This is the visible face of a car charger on an outside wall. It sheds rain and takes knocks (IK08) for a sealed box behind it, and the installer removes it to reach the wiring. Sun, -25 to +40 °C; 50,000 a year.

Measure x from the centreline, y from the tub flange's lowest edge, z from the wall, in mm.

- Tub flange: 240 x 495, front edge z 6.5.
- Upper supports: 3 mm horns at x ±68, seat y 490, notch z 6.5–13.3.
- Lower posts: 4.2 mm screws at (±64, 15.5), seat z 24.
- Front panel: 145 x 229, centred on y 257, face z 140, to sit flush and visible.
- Sealed box: x±114, y73–460, then x±79 to y47, up to z107, screw heads z112; on it a lid, x±100, y374–448, up to z123.
- Tub side walls: y 44–473, z 0–97; keep them in free air.
- Cable entries above: keep x -63 to 71 open, z 29–71. Hanger below: keep x ±48 open to z 56.

Limits: 270 wide, 160 deep.

Because the box behind does the sealing, this can be a loose rain shell that comes off with two screws. It is injection moulded in a blend of PC and ASA: PC for knocks, ASA for sunlight.

Two tongues, 3.8 mm thick, drop behind the horns at the top. Below, the screws pass slots 6.2 mm high, which leaves a 4.2 mm screw 1 mm each way. A cover 25 K hotter than the tub grows about 475 × 0.00007 × 25 = 0.8 mm more, so it can slide instead of bowing.

The front window is 146 x 230 mm, 0.5 mm clear of the panel all round. Its edges flare inward by 20°, so the cover can swing off the panel as it is unhooked.

The roof falls 3° to the front to drain. Top and bottom are cut away 146 mm wide and up to 75 mm from the wall, for the cable entries and the hanger. The side openings stay 9 to 11 mm inside the tub walls' upper and lower ends, so no gap shows from the side.

CAD program (FreeCAD, mm):

```python
"""Outer cover."""

import FreeCAD as App
import Part
from FreeCAD import Vector
from math import radians, sin, tan

WALL = 3
BIG = 4.2
BEVEL = {73: (0, 495, 142, 48, 58), 98: (16, 490, 133, 42, 48), 120: (34, 482, 113, 36, 38)}
BAND_X, _, SIDE_X = BEVEL
BEVEL_WALLS = (4.5, 3.3, 3.8)
BAND_RECESS = 2
UNDER_ANGLE, TOP_ANGLE, SIDE_ANGLE = 15, 3, 1
SIDE_WINDOW = (53, 462, 96, 28, 26)
COVER_BACK, CUT_OUT = 7, 75
PANEL_H = 230
PANEL_Y = 257
PANEL_Z = 140
HOOK_X, HOOK_Y, HOOK_L, HOOK_T = 68, 490, 6, 3.8
TAB_X, TAB_Y, TAB_Z, TAB_H = 64, 15.5, 24, 12
BOX_X = 109


def rounded(points, radii):
    """A closed wire through the points, each corner rounded by its radius (0 = sharp)."""
    corners = []
    for i, (point, radius) in enumerate(zip(points, radii)):
        back = (points[i - 1] - point).normalize()
        ahead = (points[(i + 1) % len(points)] - point).normalize()
        half = back.getAngle(ahead) / 2
        reach = radius / tan(half)
        middle = point + (back + ahead).normalize() * (radius / sin(half) - radius)
        corners.append((point + back * reach, middle, point + ahead * reach))
    edges = []
    for i, (start, middle, end) in enumerate(corners):
        edges.append(Part.LineSegment(corners[i - 1][2], start).toShape())
        if radii[i]:
            edges.append(Part.Arc(start, middle, end).toShape())
    return Part.Wire(edges)


def drafted(w, h, r, root, tip, draft, y=0):
    """An oblong, laid at z = root and narrowing toward z = tip."""
    lean = (tip - root) * tan(radians(draft))
    return Part.makeLoft([oblong(w, h, r, root, y), oblong(w - 2 * lean, h - 2 * lean, r - lean, tip, y)], True, True)


def oblong(w, h, r, z, y=0):
    corners = [(-w / 2, -h / 2), (w / 2, -h / 2), (w / 2, h / 2), (-w / 2, h / 2)]
    return rounded([Vector(cx, y + cy, z) for cx, cy in corners], [r] * 4)


def side_profile(x, sizes, inset=0):
    bottom, top, depth, *radii = sizes
    low = lambda z: Vector(x, bottom + inset + z * tan(radians(UNDER_ANGLE)), z)
    high = lambda z: Vector(x, top - inset - z * tan(radians(TOP_ANGLE)), z)
    points = [low(0), low(depth - inset), high(depth - inset), high(0)]
    return rounded(points, [0, radii[0] - inset, radii[1] - inset, 0])


def cover_body(depth=0):
    """The cover as a solid: outside at depth 0, inside at depth 1."""
    profiles = [side_profile(x, sizes, depth * wall) for (x, sizes), wall in zip(BEVEL.items(), BEVEL_WALLS)]
    side = Part.makeLoft(profiles, True, False)
    other_side = side.mirror(Vector(0, 0, 0), Vector(1, 0, 0))
    band_profile = side_profile(BAND_X, BEVEL[BAND_X], max(BAND_RECESS, depth * BEVEL_WALLS[0]))
    band = Part.Face(band_profile).extrude(Vector(-2 * BAND_X, 0, 0))
    body = band.fuse([side, other_side]).removeSplitter()
    return body.common(drafted(2 * (SIDE_X - depth * WALL), 1200, 5, COVER_BACK, 150, SIDE_ANGLE))


def side_windows():
    for s in (-1, 1):
        yield Part.Face(side_profile(s * BOX_X, SIDE_WINDOW)).extrude(Vector(s * (SIDE_X + 3 - BOX_X), 0, 0))


def slot(x, y, z, length, width, height):
    """An upright slot, long in y."""
    r = width / 2
    c = length / 2 - r
    a, b = Vector(x + r, y - c, z), Vector(x + r, y + c, z)
    d, e = Vector(x - r, y + c, z), Vector(x - r, y - c, z)
    wire = Part.Wire([
        Part.LineSegment(a, b).toShape(),
        Part.Arc(b, Vector(x, y + c + r, z), d).toShape(),
        Part.LineSegment(d, e).toShape(),
        Part.Arc(e, Vector(x, y - c - r, z), a).toShape(),
    ])
    return Part.Face(wire).extrude(Vector(0, 0, height))


cover = cover_body().cut(cover_body(1))
for window in side_windows():
    cover = cover.cut(window)
cover = cover.cut(Part.makeBox(2 * BAND_X, 1200, CUT_OUT, Vector(-BAND_X, -600, 0)))
flare = 4 * tan(radians(20))  # lets the window swing off the panel
cover = cover.cut(drafted(2 * (BAND_X + flare), PANEL_H + 2 * flare, 2, PANEL_Z - 4, PANEL_Z, 20, y=PANEL_Y))

fittings = []
for s in (-1, 1):
    fittings.append(Part.makeBox(13, HOOK_T, HOOK_L, Vector(s * (HOOK_X - 1) - 13 / 2, HOOK_Y, COVER_BACK)))
    fittings.append(Part.makeBox(18, TAB_H, WALL, Vector(s * (TAB_X + 1.5) - 18 / 2, TAB_Y - TAB_H / 2, TAB_Z)))
    x = s * BAND_X
    gusset = Part.makePolygon([
        Vector(x, TAB_Y - TAB_H / 2, TAB_Z),
        Vector(x, TAB_Y + TAB_H / 2, CUT_OUT - 6),
        Vector(x, TAB_Y + TAB_H / 2, TAB_Z),
        Vector(x, TAB_Y - TAB_H / 2, TAB_Z),
    ])
    fittings.append(Part.Face(gusset).extrude(Vector(s * WALL, 0, 0)))
cover = cover.fuse(fittings).removeSplitter()

for x in (-TAB_X, TAB_X):
    # the cover grows more with heat than the housing
    cover = cover.cut(slot(x, TAB_Y, TAB_Z, BIG + 2, BIG + 0.4, WALL))

result = cover.removeSplitter()
Part.show(result)
```
